- Carries the lifting head of a soldering machine on the front of a beam and lets it be tilted 35° either way by hand, then clamped.
- Datum: tilt axis on the beam's face; x right, y up.
- Beam: one horizontal slot through the axis, taking M5 screws at x 0 and ±56.
- Pivot: brass bush, 15.95 mm outside, 3.05 mm long under a flange 20 mm wide and 1.5 mm thick. Its M5 screw head is 2.75 mm high.
- In front: a flat rail plate, x ±30, y −57 to 45, with M4 screws on a 44 mm square and 3 mm dowels at x ±22, y 0.
- Above: a gear housing whose underside is at y 45, x 16 to 40.
- A return spring's post, 7 mm in diameter, stands at x −36, y 56 and pulls down with up to 16 N.
- Load: 1.5 kg head; 20 N sideways, 147 mm below the axis.
- 200 a year.

This is a flat part with curved slots, so it is laser-cut from 8 mm 6061-T6. The pivot seat, dowel holes and threads are machined afterwards.

Two arc slots, 5.5 mm wide at 56 mm radius, give ±35° and end the tilt. The 20 N push makes 2.9 N m, which each screw holds with 2,940 / (2 × 0.15 × 56) = 175 N of clamping. The slots stay outside the rail plate, so the screw heads are clear of it at every angle.

The pivot seat sets the thickness. Bush, flange and screw head stack to 3.05 + 1.5 + 2.75 = 7.3 mm, so in 8 mm they stay below the front face and the rail plate lies flat.

The disc of 65 mm radius is cut to 89 mm high. Its top edge at 44.5 mm clears the gear housing by 0.5 mm, so only the rail plate locates that housing. A 12 mm wide ear reaches up to the spring post.

The part in CadQuery (millimetres):

```python
"""Swivel plate."""

import math

import cadquery as cq

CLEAR = {3: 3.4, 4: 4.5, 5: 5.5}
LEAD_IN = 0.3
TILT = 35
SWIVEL_R, SWIVEL_H, SWIVEL_T, ARC_R = 65, 89, 8, 56  # its laser-cut top edge stands clear of the gear housing
PIVOT_D, PIVOT_SINK_D, PIVOT_SINK = 16, 21, 5
POST_AT = (-36, 56)
POST_EAR_R = 6
PLATE_SCREWS = 44
DOWEL_D = 3
DOWEL_PRESS = 0.03


def polar(r, angle):
    """The point at radius r and angle in degrees."""
    return (r * math.cos(math.radians(angle)), r * math.sin(math.radians(angle)))


ear = (
    cq.Workplane("XY")
    .center(POST_AT[0], SWIVEL_H / 2)
    .slot2D(2 * POST_AT[1] - SWIVEL_H + 2 * POST_EAR_R, 2 * POST_EAR_R, 90)
    .extrude(SWIVEL_T)
)

inner, outer = ARC_R - CLEAR[5] / 2, ARC_R + CLEAR[5] / 2
arc_slot = (
    cq.Workplane("XY")
    .moveTo(*polar(outer, -TILT))
    .threePointArc((outer, 0), polar(outer, TILT))
    .tangentArcPoint(polar(inner, TILT), relative=False)
    .threePointArc((inner, 0), polar(inner, -TILT))
    .tangentArcPoint(polar(outer, -TILT), relative=False)
    .close()
    .extrude(SWIVEL_T)
)

plate = (
    cq.Workplane("XY")
    .circle(SWIVEL_R)
    .extrude(SWIVEL_T)
    .intersect(cq.Workplane("XY").box(2 * SWIVEL_R + 2, SWIVEL_H, SWIVEL_T, centered=(True, True, False)))
    .union(ear)
    .cut(arc_slot)
    .cut(arc_slot.mirror("YZ"))
)

plate = (
    plate.faces(">Z")
    .workplane(origin=(0, 0, 0))
    .cboreHole(PIVOT_D, PIVOT_SINK_D, PIVOT_SINK)
    .rarray(PLATE_SCREWS, PLATE_SCREWS, 2, 2)
    .hole(4)
    .pushPoints([(-PLATE_SCREWS / 2, 0), (PLATE_SCREWS / 2, 0)])
    .hole(DOWEL_D - DOWEL_PRESS)
    .pushPoints([POST_AT])
    .hole(3)
)

# lead-ins of the pivot bore and of the two dowel holes
plate = plate.faces("|Z").faces("<Z[1]").edges(cq.selectors.RadiusNthSelector(0)).chamfer(LEAD_IN)
plate = plate.faces(">Z").edges(cq.selectors.RadiusNthSelector(0)).chamfer(LEAD_IN)

result = plate
```
